- Yellow background that shows a valve is open; it turns with a red arch mounted above it.
- Datum: lid top z = 0, shaft axis z; mm.
- Red arch: 19.5 inside radius, centred on the datum, covering two opposite 90° sectors. Its centre post is up to 10 across and runs down through this part.
- The arch is seen through two fixed windows, each ±40° wide and starting about 5 from the axis.
- Yellow must show in both windows whenever the arch has turned away.
- It must stay fixed to the arch and must not rub on the lid.
- Needed: 3,000 a year. Indoor and outdoor light, no mechanical load.

Yellow has to appear wherever red is absent, so the simplest shape is a complete hemispherical cup. It then needs no angular alignment when it is glued in.

The outside radius is 19.45 mm, which leaves 0.05 mm under the arch for a thin film of glue. A 10.2 mm hole in the crown slides over the post with 0.1 mm clearance per side, and so centres the cup. The hole's edge about meets the start of the windows.

The rim ends at z = 2, clear of the lid. The wall is an even 1.5 mm, and the cup draws straight off a round core, so a plain two-part mould makes it. Yellow ABS gives the colour without painting. Plain ABS fades and turns brittle in outdoor light, so the grade must be UV-stabilised, with a lightfast yellow pigment.

The part in FreeCAD (millimetres):

```python
"""Open flag."""

import FreeCAD as App
import Part
from FreeCAD import Vector

PLAY = 0.05
SHAFT_D = 10
DOME_R = 25
FLAG_R = DOME_R - 4
FLAG_WALL = 1.5
FLAG_Z = 2
OPEN_FLAG_R = FLAG_R - FLAG_WALL - PLAY


def half_ball(r):
    return Part.makeSphere(r, Vector(0, 0, 0), Vector(0, 0, 1), 0, 90, 360)


# a cup under the arch fills the windows when the valve is open
flag = half_ball(OPEN_FLAG_R).cut(half_ball(OPEN_FLAG_R - FLAG_WALL))
flag = flag.common(Part.makeCylinder(DOME_R, DOME_R, Vector(0, 0, FLAG_Z)))
flag = flag.cut(Part.makeCylinder(SHAFT_D / 2 + 0.1, DOME_R))

result = flag
Part.show(result)
```
